Two leaves close the front of a delivery robot's cargo box. This is the left one; it swings 90 degrees by motor, 20 a year.

Datum: the hinge axis at the leaf's lower edge. "Out" is away from the box when shut.
- Hinge blocks, 30 mm high plus a 1 mm bush flange at each end, centred at heights 40 and 272, with 6 mm pins. A 16 mm heel on each is the stop when open.
- The box's front face is 14 mm behind the axis and the brow over the opening 5 mm behind it. The roof is at 392.
- The leaves meet 234 mm from the axis, with a soft seal.
- The drive link pulls at height 318, 43.5 mm along the leaf and 11.6 behind the axis, by an M4 screw from above.
- Inside goes a bolt lock, 18 × 32 × 50, axis 208 along and 19 out. Its foot has two M3 threads, 22 apart along the leaf, with the bolt midway. Its 8 mm bolt drops into a keeper 3 mm below the leaf.
- A 2 mm back plate closes the leaf up to height 356.
- A light strip is stuck across the front at height 169. Its lead goes in 26 along.

The motor's clutch slips at 2.5 N·m. Rain runs down the front.

The leaf needs hinge lugs, a drive lug, a lock seat and screw bosses on one thin shell. Printed in PA12 they all come at once, with no mould to pay for at 20 a year.

The shell is 232 × 380 mm and 28 deep, which takes the 18 mm lock. It has 3 mm walls and is open at the back. Four cross ribs stiffen it and support the back plate, which screws to four bosses.

Each hinge block sits between two 9 mm lugs. The lower gap is 32.4 mm, so the 32 mm over the flanges has 0.2 mm play at each end. That would be too little for both hinges: 30 °C warmer in the sun, the leaf grows 0.5 mm more over the 232 mm between them than the aluminium post does, and the two would have 0.4 mm in all. So the upper gap is 33.4 mm, with 0.7 mm at each end. Together they have 0.9 mm, and the lower hinge alone sets the leaf's height. The lugs are reamed in line after printing, slightly under 6 mm, and grip the pins. Thick pads beside them meet the heels, so the open door stops on solid nylon.

The drive lug takes a heat-set M4 insert, because a thread in nylon would wear. When a hand forces the open door and the clutch slips, the link pulls with 79 N, 68 N of it along the leaf and 40 mm behind the front wall. That would bend the 3 mm wall alone to about 50 MPa, and printed PA12 bears about 48. So one of the cross ribs runs through the lug, at height 312 to 314. It is 2 mm thick and 25 deep behind the wall, and even if it took the whole 2.7 N·m by itself, it would see only 13 MPa. At the top a lip reaches back to within 1 mm of the brow and sheds the rain. The outside is painted.

The part in CadQuery (millimetres):

```python
"""Left door. The hinge axis is x = y = 0, and the leaf's lower edge is at z = 428; x points out, -y along the leaf."""

from math import acos, atan2, cos, degrees, hypot, radians, sin
import cadquery as cq

CLEAR = {3: 3.4, 4: 4.5, 5: 5.5, 6: 6.6, 8: 9}
TAPPING_PILOT, SINK = 2.3, 2.24  # SINK: the head of ISO 10642, in diameters
INSERT_HOLE = 5.6
WALL = 3
DOOR_W = 232
DOOR_Z = (428, 808)
DOOR_IN = 4
DOOR_OUT = 32
LINER_TOP = 784
DOOR_LIGHT_Z = 597
DOOR_CAP = 1
DOOR_WAY = 26
DOOR_RIBS = (530, 660, 740, LINER_TOP - WALL)  # the third runs through the drive lug
LINER_SCREWS = [(y, z) for y in (-45, -180) for z in (452, 715)]
LOCK_AT = (19, -208)
LOCK_SCREWS = 22
BOLT_D = 8
HINGE_Z = (468, 700)
HINGE_H = 30
KNUCKLE_R = 6.5
HINGE_PIN = 6
LUG_H = 9
CRANK_L = 45
CRANK_ANGLE = 255
DOOR_LINK_Z = 746
HEEL_L, HEEL_RELIEF = 16, 10.5  # the open door stops on a heel of each hinge block


def polar(r, angle, about=(0, 0)):
    return about[0] + r * cos(radians(angle)), about[1] + r * sin(radians(angle))


def heading(a, b):
    return degrees(atan2(b[1] - a[1], b[0] - a[0]))


def at_x(x):
    """The plane across x; its sketch has y and z."""
    return cq.Workplane("YZ", origin=(x, 0, 0))


def at_z(z):
    return cq.Workplane("XY", origin=(0, 0, z))


def block(xs, ys, zs):
    size = [b - a for a, b in (xs, ys, zs)]
    return cq.Workplane("XY", origin=(xs[0], ys[0], zs[0])).box(*size, centered=False)


def studs(plane, spots, d, length):
    return plane.pushPoints(spots).circle(d / 2).extrude(length)


def disc(d, z0, z1):
    return at_z(z0).circle(d / 2).extrude(z1 - z0)


def outline(z, points, height):
    """A prism on a polygon; a third number rounds that corner."""
    body = at_z(z).polyline([p[:2] for p in points]).close().extrude(height)
    for x, y, *radius in points:
        if radius:
            corner = cq.selectors.NearestToPointSelector((x, y, z + height / 2))
            body = body.edges("|Z").edges(corner).fillet(radius[0])
    return body


def belt(z, a, b, height):
    """A prism on the outline stretched round two circles (x, y, r)."""
    along = heading(a, b)
    half = degrees(acos((a[2] - b[2]) / hypot(b[0] - a[0], b[1] - a[1])))
    return (
        at_z(z)
        .moveTo(*polar(a[2], along - half, a))
        .lineTo(*polar(b[2], along - half, b))
        .threePointArc(polar(b[2], along, b), polar(b[2], along + half, b))
        .lineTo(*polar(a[2], along + half, a))
        .threePointArc(polar(a[2], along + 180, a), polar(a[2], along - half, a))
        .close()
        .extrude(height)
    )


DOOR_LUG = polar(CRANK_L, CRANK_ANGLE)
# From the middle of each hinge block to its lugs; the upper ones leave room for the leaf to grow in the sun
LUG_GAPS, HINGE_PIN_SEAT = (HINGE_H / 2 + 1.2, HINGE_H / 2 + 1.7), HINGE_PIN - 0.05


def make_left_door():
    low, top = DOOR_Z
    door = outline(low, [(DOOR_IN, 0), (DOOR_OUT, 0, 10), (DOOR_OUT, -DOOR_W, 2), (DOOR_IN, -DOOR_W)], top - low)
    door = door.cut(outline(low + WALL, [(DOOR_IN, -11), (12, -11), (12, -WALL), (DOOR_OUT - WALL, -WALL, 7),
                                         (DOOR_OUT - WALL, WALL - DOOR_W), (DOOR_IN, WALL - DOOR_W)], top - low - 2 * WALL))
    for z in DOOR_RIBS:  # the liner, which is the back plate, lies on them
        door = door.union(block((DOOR_IN, DOOR_OUT - 1), (1 - DOOR_W, -9), (z, z + 2)))
    door = door.cut(block((DOOR_IN, DOOR_OUT - 8), (LOCK_AT[1] - 10, LOCK_AT[1] + 30), (DOOR_RIBS[0], DOOR_RIBS[0] + 2)))  # for the lock's wires
    door = door.union(studs(at_x(DOOR_IN), LINER_SCREWS, 8, DOOR_OUT - DOOR_IN - 1))
    door = door.cut(studs(at_x(DOOR_IN), LINER_SCREWS, TAPPING_PILOT, 10))

    lock_screws = [(LOCK_AT[1] + i * LOCK_SCREWS / 2, LOCK_AT[0]) for i in (-1, 1)]
    door = door.cut(studs(at_z(low), [LOCK_AT], BOLT_D + 0.6, WALL))
    door = (
        door.copyWorkplane(cq.Workplane("YX", origin=(0, 0, low)))
        .pushPoints(lock_screws)
        .cskHole(CLEAR[3], SINK * 3, 90, depth=WALL)
    )

    door = door.cut(disc(2 * KNUCKLE_R + 2, low, top - WALL))
    for z, gap in zip(HINGE_Z, LUG_GAPS):  # pads for the heels
        door = door.union(block((KNUCKLE_R + 2, HEEL_L + 4), (-11, -1), (z - gap - LUG_H, z + gap + LUG_H)))
        door = door.cut(disc(2 * HEEL_RELIEF, z - gap, z + gap))
    door = door.union(block((-4, DOOR_IN), (-DOOR_W, -10), (top - WALL, top)))  # drip lip
    for z in (low, top - WALL):  # the end plates stand over the face and the free edge
        door = door.union(outline(z, [(DOOR_IN + EDGE_TAPE[0], 1 - DOOR_W), (DOOR_OUT - 2, 1 - DOOR_W), (DOOR_OUT - 2, -10), (DOOR_OUT + DOOR_CAP, -16),
                                      (DOOR_OUT + DOOR_CAP, -DOOR_W - DOOR_CAP, 2), (DOOR_IN + EDGE_TAPE[0], -DOOR_W - DOOR_CAP)], WALL))
    for z in [h + dz for h, gap in zip(HINGE_Z, LUG_GAPS) for dz in (gap, -gap - LUG_H)]:
        door = door.union(belt(z, (0, 0, KNUCKLE_R), (11, -7, 5), LUG_H))
        door = door.cut(disc(HINGE_PIN_SEAT, z, z + LUG_H))
    door = door.union(belt(DOOR_LINK_Z - 9, (*DOOR_LUG, 7), (DOOR_OUT - 9, DOOR_LUG[1], 8), 9))
    door = door.cut(studs(at_z(DOOR_LINK_Z), [DOOR_LUG], INSERT_HOLE, -9))
    return door.cut(studs(at_x(DOOR_OUT), [(-DOOR_WAY, DOOR_LIGHT_Z)], 7, -WALL))


EDGE_TAPE = (6, 2.3, 0.5)

result = make_left_door()
```
